Please design the stator winding for a sealed two-pole induction motor: 2.2 kW, three phases, 220 V between phases, 400 Hz, about 8 A.

Measure from the core's axis and end faces. The core is 85 mm long and 78 mm in diameter. Its 18 slots run from 21 to 30.5 mm radius and widen from 4.2 to 7.55 mm. They are lined with 0.25 mm paper, and U-shaped wedges of the same paper, whose legs reach 3 mm into the slots inside the liners, close them.

A 39.4 mm rotor must slide through from the front. The casing's bore is 76 mm behind the core. Other metal begins 31 mm behind the core and 25 mm in front of it.

The phase leads leave the rear end 90° from the top. On the other side, 110° from the top, a thermistor 2.5 mm in diameter and 6 mm long must feel the copper's heat. We wind 3,000 a year.

Star connection puts 220 / 1.73 = 127 V on each phase. With 45 turns, the flux is 127 / (4.44 × 400 × 45 × 0.96) = 1.66 mWb. Half of it passes through the 8.5 × 85 mm of iron behind the slots, at 1.1 T. Thirty turns would need 1.7 T, too much at 400 Hz.

Each slot holds 15 turns of four enamelled 0.67 mm copper strands. A turn has 1.41 mm², so 8 A gives 5.7 A/mm². Copper fills 38% of the slot, which leaves room to insert the coils.

The heads lie between 21.8 and 35 mm radius and end 22 mm from the core. That leaves 2.1 mm round the passing rotor, and 3 mm both to the casing's bore and to the metal in front. Aramid papers part the phases there.

The thermistor's bed slants into the rear head at 25° to its end face, so the sensor lies among the turns. Varnish bonds the whole winding.

CAD program (CadQuery, mm):

```python
"""Winding. z = 0 is the core's rear end face; +z points to the front and -y to the top."""

from math import copysign, cos, radians, tan
import cadquery as cq

CORE_L = 85
SLOTS = 18
SLOT_IN = 21
SLOT_OUT = 30.5
SLOT_W = 4.2
SLOT_R = 1
LINER_T = 0.25
WEDGE_LAP = 3
WEDGE_R = 0.6
HEAD_IN, HEAD_OUT, HEAD_L, HEAD_GAP, HEAD_R = 21.8, 35, 19.5, 2.5, 3.5
SENSOR_D, SENSOR_L = 2.5, 6
HEAD_MID, HEAD_END = (HEAD_IN + HEAD_OUT) / 2, HEAD_GAP + HEAD_L
SENSOR_AT = 110
LEAD_SLANT = 25


def slope(degrees):
    return tan(radians(degrees))


def slot_section(inset=0, start=SLOT_IN):
    """A stator slot between parallel teeth, from a radius outward, drawn in by an inset."""
    def half(x):
        return SLOT_W / 2 + (x - SLOT_IN) * slope(180 / SLOTS) - inset / cos(radians(180 / SLOTS))
    end = SLOT_OUT - inset
    points = [(start, -half(start)), (end, -half(end)), (end, half(end)), (start, half(start))]
    return cq.Sketch().polygon(points + points[:1]).vertices(">X").fillet(SLOT_R - inset).reset()


def lined_section(inset):
    """The room inside the liner, rounded at the slot's mouth and drawn in by an inset."""
    room = slot_section(LINER_T + inset, SLOT_IN + inset)
    return room.vertices("<X").fillet(WEDGE_R - inset).reset()


def head_section():
    return (
        cq.Sketch()
        .push([(HEAD_MID, -HEAD_GAP - HEAD_L / 2)])
        .rect(HEAD_OUT - HEAD_IN, HEAD_L)
        .reset()
        .vertices("<Y or >X")
        .fillet(HEAD_R)
        .reset()
    )


def out_of_head(angle):
    """A place on the rear head's end; its z slants out of the copper, along the head toward the top."""
    return (
        cq.Location((0, 0, 0), (0, 0, 1), angle - 90)
        * cq.Location((HEAD_MID, 0, -HEAD_END))
        * cq.Location((0, 0, 0), (1, 0, 0), copysign(90 + LEAD_SLANT, angle))
    )


def in_slot(section):
    return (
        cq.Workplane("XY", origin=(0, 0, -HEAD_GAP))
        .placeSketch(section)
        .extrude(CORE_L + 2 * HEAD_GAP)
    )


bundle = in_slot(slot_section(LINER_T, SLOT_IN + WEDGE_LAP)).union(in_slot(lined_section(LINER_T)))
bundles = (
    cq.Workplane("XY")
    .polarArray(0, 0, 360, SLOTS)
    .eachpoint(lambda loc: bundle.val().moved(loc))
)

# the thermistor's bed, between the turns
sensor_bed = (
    cq.Workplane(cq.Plane(out_of_head(SENSOR_AT)))
    .circle(SENSOR_D / 2)
    .extrude(SENSOR_L, both=True)
)

winding = (  # with the aramid papers that part the phases in both heads
    cq.Workplane("XZ")
    .placeSketch(head_section())
    .revolve(360, (0, 0, 0), (0, 1, 0))
    .mirror("XY", (0, 0, CORE_L / 2), union=True)
    .union(bundles)
    .cut(sensor_bed)
)

result = winding
```
